- Holds two cooling fans at the end of an outdoor charger, so that a fitter can take both out together from outside.
- Datum: midway between the fans, on the end frame's outer face; x back, y up, mm.
- Frame: M4 threads at (0, ±110). Its opening reaches y ±98 and starts at x −41.5; a duct wall stands at x 42.
- Fans: 80 square, 38 deep, about 170 g each, centred at (0, ±55) and reaching inward through the opening. Bore 76.4, with a 35 hub that starts 1 mm behind the tray; fixing holes 4.3, on a 71.5 square. Each fan's lead plugs into an M8 socket on the charger's chassis.
- Together they move an estimated 76 m³/h through this part.
- With the end cover off, a 12 mm finger must not reach the blades, which start about 9 mm inside.
- Rain and −25 to 55 °C.
- 4,000 needed yearly.

Two fans of 170 g weigh 3.3 N together, so a flat plate on two screws is enough. It is laser cut from 2 mm 5052 aluminium, which stands the weather bare and needs no bend.

The finger guard is cut into the same plate. Each fan sits behind seven slots 7.6 mm wide, too narrow for a 12 mm finger, with 2.4 mm bars between them. Slot lengths follow the fan's round bore, from 76 mm in the middle to 47 mm at the edges. They open about 3,300 of the bore's 4,580 mm², or 72%. The fan's 35 mm hub stands close behind and blocks about 700 mm² of the slots, so at 76 m³/h the air passes the other 2,600 at 0.0211 / (2 × 0.0026) = 4.1 m/s.

The body is 83 × 193 mm and stays within the frame's opening. Only a tongue 50 mm wide at each end reaches over the frame, to a 4.5 mm screw hole. Once both fan leads are unplugged from the chassis, undoing those two screws frees tray and fans as one unit. The fans' own screws pass 5.2 mm holes.

CAD program (CadQuery, mm):

```python
"""Fan tray. Carries both fans; its slots keep fingers out.

z = 0 is the tray's outer face and z points inward; the frame's outer face is at z = 2.
"""

import math
import cadquery as cq

M4_HOLE = 4.5
SHEET = 2
FAN = 80
FAN_PITCH = 71.5
FAN_BORE = 76.4
FAN_Y = 55
TRAY_SCREW_Y = 110

plate = (
    cq.Workplane("XY")
    .box(FAN + 3, 2 * FAN_Y + FAN + 3, SHEET, centered=(True, True, False))
    .union(
        cq.Workplane("XY")
        .box(50, 2 * TRAY_SCREW_Y + 16, SHEET, centered=(True, True, False))
    )
    .edges("|Z")
    .fillet(3)
)

fan_screws = [
    (x, fan_y + y)
    for fan_y in (-FAN_Y, FAN_Y)
    for x in (-FAN_PITCH / 2, FAN_PITCH / 2)
    for y in (-FAN_PITCH / 2, FAN_PITCH / 2)
]

result = (
    plate.faces(">Z")
    .workplane(origin=(0, 0, 0))
    .pushPoints([(0, -TRAY_SCREW_Y), (0, TRAY_SCREW_Y)])
    .hole(M4_HOLE)
    .pushPoints(fan_screws)
    .hole(2 * 2.6)
)

for y in range(-30, 31, 10):
    result = (
        result.faces(">Z")
        .workplane(origin=(0, 0, 0))
        .pushPoints([(0, y - FAN_Y), (0, y + FAN_Y)])
        .slot2D(round(math.sqrt(FAN_BORE ** 2 - 4 * y * y)), 7.6)
        .cutThruAll()
    )
```
